The power lead of a servo motor needs an entry on top of its housing, one that holds when the motor is carried by the lead. Positions are from the seat's front edge, its centreline and its face.

- Lead: 6.8 mm jacket, arriving from the front, parallel to the seat. A hexagonal ferrule, 8 mm across flats and 3 long, is crimped on it.
- Four cores of 1.5 mm turn down into a housing slot, 8.6 × 3.4 mm, 11.2 mm back.
- Rubber grommet on the jacket: 8.6 mm outside, with a 9 mm flange at its inner end.
- Poured epoxy will surround ferrule and cores.
- Gasket below: 15.4 × 15.6 × 1 mm, from 0.9 mm back, to be squeezed by a fifth.
- Two M2 × 8 screws at ±10 mm, 10.5 back; threads 3.7 deep, washers 0.8 thick.
- Room: 33 wide, 20 long, 15 high.
- 200 V inside, IP67, 50,000 a year.

With epoxy to hold the ferrule, the block is in the main a small mould that stays on the motor. It is a hood, open below, in flame-retardant glass-filled PBT, which insulates the 200 V cores. It parts at its underside, and one slide forms the lead's hole.

The hood is 13.6 mm wide and 12 high with walls of 1.5 mm, so the room inside is 10.6 mm wide and takes the ferrule, 9.2 mm over its corners. The lead's axis lies 5.9 mm up. Its hole of 8.2 mm squeezes the grommet's wall from 0.9 to 0.7 mm, which keeps the liquid resin in and water out. The 9 mm flange lies behind the wall, where the resin holds it.

A recess 0.8 mm deep sets the gasket's squeeze. The foot is 4.2 mm thick, which leaves 3 mm of screw in the threads. Behind the screws the hood widens into a back wall, scalloped to R3 round the heads.

The part in build123d (millimetres):

```python
"""Lead block."""

from build123d import *

M2_HOLE = 2.4
BLOCK_L, BLOCK_H, FOOT_T, PLASTIC_DRAFT = 18, 12, 4.2, 1
FOOT = [(9.4, 0), (13.2, 6), (13.2, 11), (12.4, BLOCK_L)]  # half of its outline
NOSE_W, NOSE_FRONT, NOSE_R, BACK_W, BACK_T, SCALLOP_R = 13.6, 0.6, 1.5, 24.4, 3, 3
BLOCK_SCREW = (10, 10.5)
BLOCK_WALL = 1.5
LEAD_H = 5.9
BUSH_SEAT_D = 8.2
GASKET_W = 15.4
GASKET_FRONT = 0.9
GASKET_REAR = 16.5
GASKET_SEAT = 0.8
UP = (Align.CENTER, Align.CENTER, Align.MIN)
BLOCK_SCREWS = [(s * BLOCK_SCREW[0], BLOCK_SCREW[1]) for s in (-1, 1)]


def half_section(points):
    """A sketch to revolve about Z, from points (radius, z) or (radius, z, fillet)."""
    with BuildSketch(Plane.XZ) as sketch:
        Polygon(*[p[:2] for p in points], align=None)
        for r, z, radius in (p for p in points if len(p) == 3):
            fillet(sketch.vertices().sort_by_distance((r, z, 0))[0], radius)
    return sketch.sketch


def revolved(points):
    with BuildPart() as tool:
        revolve(half_section(points), Axis.Z)
    return tool.part


def drafted(sketch, z0, z1, angle, neutral=0):
    """A prism that has the sketch's size at z = neutral and narrows toward +z."""
    with BuildPart() as prism:
        extrude(Pos(0, 0, z0) * sketch, z1 - z0, dir=(0, 0, 1))
        draft(prism.faces().sort_by(Axis.Z)[1:-1], Plane.XY.offset(neutral), angle)
    return prism.part


BLOCK_ROOM = (NOSE_W - 2 * BLOCK_WALL, NOSE_FRONT + BLOCK_WALL, BLOCK_L - BACK_T - 0.4)  # width, front and rear
BUSH_SEAT = [(BUSH_SEAT_D / 2 + 0.05, -1), (BUSH_SEAT_D / 2, BLOCK_ROOM[1] + 0.5)]
LEAD_AXIS = Plane((0, 0, LEAD_H), (1, 0, 0), (0, 1, 0))


def block_room():
    width, front, rear = BLOCK_ROOM
    with BuildSketch() as outline:
        with Locations((0, (front + rear) / 2)):
            RectangleRounded(width, rear - front, 0.6)
    with BuildPart() as room:
        add(drafted(outline.sketch, 0, BLOCK_H - BLOCK_WALL, PLASTIC_DRAFT))
        fillet(room.faces().sort_by(Axis.Z)[-1].edges(), 0.35)
    return room.part


with BuildSketch() as foot:
    Polygon(*FOOT, *[(-x, y) for x, y in FOOT[::-1]], align=None)
    fillet(foot.vertices(), 1.5)
with BuildSketch() as hood:
    with Locations((0, NOSE_FRONT)):
        Rectangle(NOSE_W, BLOCK_L - NOSE_FRONT - 1, align=(Align.CENTER, Align.MIN))
    with Locations((0, BLOCK_L - 0.2)):
        Rectangle(BACK_W, BACK_T, align=(Align.CENTER, Align.MAX))
    scallops = [v for v in hood.vertices() if abs(v.X) < NOSE_W / 2 + 0.01 and v.Y > BLOCK_L / 2]
    fillet([v for v in hood.vertices() if v not in scallops], NOSE_R - 0.1)
    fillet([v for v in hood.vertices() if abs(v.X) < NOSE_W / 2 + 0.01 and v.Y > BLOCK_L / 2], SCALLOP_R)
with BuildPart() as block:
    add(drafted(hood.sketch, 0, BLOCK_H, PLASTIC_DRAFT))
    fillet(block.faces().sort_by(Axis.Z)[-1].edges(), NOSE_R - 0.6)
    add(drafted(foot.sketch, 0, FOOT_T, PLASTIC_DRAFT))
    add(block_room(), mode=Mode.SUBTRACT)
    with BuildSketch():
        with Locations((0, (GASKET_FRONT + GASKET_REAR) / 2)):
            RectangleRounded(GASKET_W + 0.4, GASKET_REAR - GASKET_FRONT + 0.4, 1.2)
    extrude(amount=GASKET_SEAT, mode=Mode.SUBTRACT)
    with Locations(LEAD_AXIS):
        add(revolved([(0, BUSH_SEAT[0][1]), *BUSH_SEAT, (0, BUSH_SEAT[-1][1])]), mode=Mode.SUBTRACT)
    with Locations(*BLOCK_SCREWS):
        Cone(M2_HOLE / 2 + 0.05, M2_HOLE / 2, FOOT_T, align=UP, mode=Mode.SUBTRACT)

result = block.part
```
